On a motor shaft that turns at 3,000 rpm, a distance piece keeps the rear bearing 18.5 mm from the rotor's end face. The shaft is 17 mm there, and the bearing's inner ring, pressed on against the piece, is 24.4 mm across where its outer part begins; the motor room is dry, and 1,500 are needed a year.

This is a plain ring whose length does the work: 18.5 mm between two square faces. It takes the push when the bearing is pressed home, so I make it of steel, and a free-cutting grade turns quickly from tube.

The bore is 17.1 mm, which slides over the 17 mm shaft without a press and still keeps the ring centred. The outside is 23 mm. That leaves almost 3 mm of wall to push on the inner ring and stays 0.7 mm a side short of the bearing's standing part. All four edges have a 0.3 mm chamfer, so no burr holds the faces apart.

The model, in CadQuery:

```python
"""Rotor sleeve. Between rotor and rear bearing

A station is a z along the shaft, counted from the whole drive's origin: the rotor's end face is at -87, the bearing's at -105.5.
"""

import cadquery as cq

ROTOR_FROM = -87
REAR_BEARING_WIDTH = 12
REAR_BEARING_AT = -117.5


def tube(bore, outside, start, end, edge=None):
    """A plain ring, with its four edges chamfered if edge is given."""
    ring = (
        cq.Workplane("XY", origin=(0, 0, start))
        .circle(outside / 2)
        .circle(bore / 2)
        .extrude(end - start)
    )
    return ring.edges("%CIRCLE").chamfer(edge) if edge else ring


result = tube(17.1, 23, REAR_BEARING_AT + REAR_BEARING_WIDTH, ROTOR_FROM, 0.3)
```
